A hand knob sets the friction of a tilting table mirror. It works as a nut on a steel stud: turned in, it clamps the pivot.

Datum: the outer face of the post, on the stud's axis.

- Stud: M5 x 0.8, ending 11 mm out from the face, with two flats 4 mm apart.
- Flush with the face lies a steel washer, 13 mm across, in a 14 mm recess. It can sink a few tenths as the leather beneath it settles, and the knob must follow.
- Between knob and washer goes a wave spring washer, 10 mm across and 1 mm high when free. It gives 100 N at 0.8 mm and must never be pressed flatter.
- Finger torque: 0.2 N m in normal use.
- Room outward: 35 mm.
- It should suit dark wooden folk-craft furniture.
- 400 a year.

Ash suits the furniture, but its end grain will not hold a thread. The knob is therefore turned with the grain along its axis, and drilled 7.1 mm for a bonded M5 brass insert, 7 mm across and 12 mm long. About 10 mm of the stud engages in it.

A pocket in the end, 10.5 mm across and 0.8 mm deep, holds the spring washer. At 100 N the rim round the pocket lands on the steel washer, so the spring cannot be flattened. The neck is 13.5 mm across and can follow the washer into its 14 mm recess.

From the neck a cove widens to a head with eight flats, 22 mm across. Two fingers then need 0.2 / 0.022 = 9 N each, and the flats keep them from slipping. The knob is 21 mm long, with a 17 mm button on its end. Turning comes first; the button and flats are routed afterwards.

The part in CadQuery (millimetres):

```python
"""Knob."""

import math

import cadquery as cq

INSERT_L = 12
SEAT_D = 7.1
POCKET_D, POCKET_DEPTH = 10.5, 0.8  # the knob's rim lands on the steel washer before the spring washer is flat
KNOB_L, KNOB_NECK_D, KNOB_D, KNOB_FLATS = 21, 13.5, 24, 22
COVE_FROM, COVE_TO, COVE_R, KNOB_SHOULDER = 5, 11, 9, 19
BUTTON_D, BUTTON_EASE = 17, 1

knob = (
    cq.Workplane("XZ")
    .moveTo(KNOB_NECK_D / 2, COVE_FROM)
    .radiusArc((KNOB_D / 2, COVE_TO), COVE_R)
    .lineTo(KNOB_D / 2, KNOB_SHOULDER)
    .lineTo(BUTTON_D / 2, KNOB_SHOULDER)
    .lineTo(BUTTON_D / 2, KNOB_L)
    .lineTo(0, KNOB_L)
    .lineTo(0, 0)
    .lineTo(KNOB_NECK_D / 2, 0)
    .close()
    .revolve(360, (0, 0), (0, 1))
    .faces(">Z")
    .edges()
    .fillet(BUTTON_EASE)
)

flats = (
    cq.Workplane("XY")
    .polygon(8, KNOB_FLATS / math.cos(math.pi / 8))
    .extrude(KNOB_L)
    .rotate((0, 0, 0), (0, 0, 1), 22.5)
)
knob = knob.intersect(flats)

seat = cq.Workplane("XY").circle(SEAT_D / 2).extrude(POCKET_DEPTH + INSERT_L)
pocket = cq.Workplane("XY").circle(POCKET_D / 2).extrude(POCKET_DEPTH)
knob = knob.cut(seat).cut(pocket)

result = knob
```
